Torque of 0.43 N·m has to pass from a driving pinion through this wheel to the toothed shaft that it sits on. It belongs to a servo's gear train and reverses constantly, at up to 1,190 rpm, in grease.

Take z 0 as the top of another wheel that turns beneath it; a fixed ceiling lies at z 2.6.
- Driver: 11 teeth, module 0.4, 20°, shift +0.4, 9 mm away, full teeth from z −0.2 to 2.15. Its teeth are thinned by 0.01 mm; total backlash 0.02 mm.
- Own shaft: 11 teeth of module 0.5, 20°, shift +0.4, thinned by 0.01 mm, turned down to Ø5.7 mm, from z 0.35 to 2.35. It must not slip or work loose.
- On the side away from the driver, a Ø6.6 mm shaft stands 10.5 mm off.

Quantity: 7,000 a year.

The centres give 34 teeth, and a shift of −0.4 answers the driver's. The tips come to Ø14.08 mm, which clears the neighbouring shaft by 0.16 mm.

The tooth force is 0.43 / 0.0068 = 63 N. A face 2 mm wide has 1.8 mm of full contact, so the root stress is near 63 / (1.8 × 0.4 × 0.3) = 290 MPa. Case-hardened 16MnCr5 bears that, and gives the flanks a surface that lasts.

The hole copies the shaft's 11 teeth, so tooth flanks carry the torque and not friction. It is 0.02 mm tight over their tips, which centres the wheel. The flanks have 0.015 mm of play a side, and the lands stop short of the shaft's tooth roots. The wheel is pressed on wet with retaining compound, which fills that play, so that the reversing torque does not rock it loose.

The hole goes straight through, so it can be broached after turning. The teeth are then hobbed and the wheel is hardened.

CAD program (CadQuery, mm):

```python
"""Wheel 3. Origin in the middle of one face; both ways up are alike. In the brief's heights it lies from z 0.35 to 2.35."""

import math
import cadquery as cq

MESH_3 = (0.4, 11, 34, 0.4, 0.02)
MESH_4 = (0.5, 11, 31, 0.4, 0.015)
PINION_THINNING = 0.01  # the rest of a mesh's backlash comes off its wheel
PRESSURE_ANGLE = 20
ROOT_ROUND = 0.2
WHEEL_3_W = 2
STUB_3_D = 5.7
PRESS, KEY_PLAY, KEY_LIFT = 0.02, 0.015, 0.35


def pinion_of(mesh):
    """Module, teeth, shift, thinning."""
    return mesh[0], mesh[1], mesh[3], PINION_THINNING


def wheel_of(mesh):
    return mesh[0], mesh[2], -mesh[3], round(mesh[4] - PINION_THINNING, 3)


def tip_d(gear):
    module, teeth, shift, _ = gear
    return module * (teeth + 2 + 2 * shift)


def polar(radius, angle):
    return radius * math.cos(angle), radius * math.sin(angle)


def tooth_outline(gear, outside=None, play=0.0, lift=0.0):
    """Involute teeth with round roots, one on +x, cut off at the outside diameter. play thickens them; lift raises the roots, in modules."""
    module, teeth, shift, thinning = gear
    alpha, pitch = math.radians(PRESSURE_ANGLE), module * teeth / 2
    base, root, tip = pitch * math.cos(alpha), pitch - module * (1.25 - shift - lift), (outside or tip_d(gear)) / 2
    thick = module * (math.pi / 2 + 2 * shift * math.tan(alpha)) - thinning + 2 * play

    def half_angle(r):
        roll = math.acos(min(base / r, 1))
        return thick / (2 * pitch) + math.tan(alpha) - alpha - math.tan(roll) + roll

    foot = root + (0 if lift else ROOT_ROUND * module)
    radii = [foot + (tip - foot) * k / 4 for k in range(5)]
    outline = cq.Workplane("XY")
    for k in range(teeth):
        at, step = 2 * math.pi * k / teeth, 2 * math.pi / teeth
        rising = [polar(r, at - half_angle(r)) for r in radii]
        falling = [polar(r, at + half_angle(r)) for r in reversed(radii)]
        outline = (
            outline.spline(rising)
            .threePointArc(polar(tip, at), falling[0])
            .spline(falling)
            .threePointArc(polar(root, at + step / 2), polar(foot, at + step - half_angle(foot)))
        )
    return outline.close()


def keyhole_outline(pinion, stub_d):
    """The broached hole of a wheel: tight on the tips of the pinion's stub teeth."""
    return tooth_outline(pinion, stub_d - PRESS, KEY_PLAY, KEY_LIFT)


gear = wheel_of(MESH_3)
width = WHEEL_3_W
keyhole = keyhole_outline(pinion_of(MESH_4), STUB_3_D)

teeth = tooth_outline(gear)
result = teeth.extrude(width).cut(keyhole.extrude(width))
```
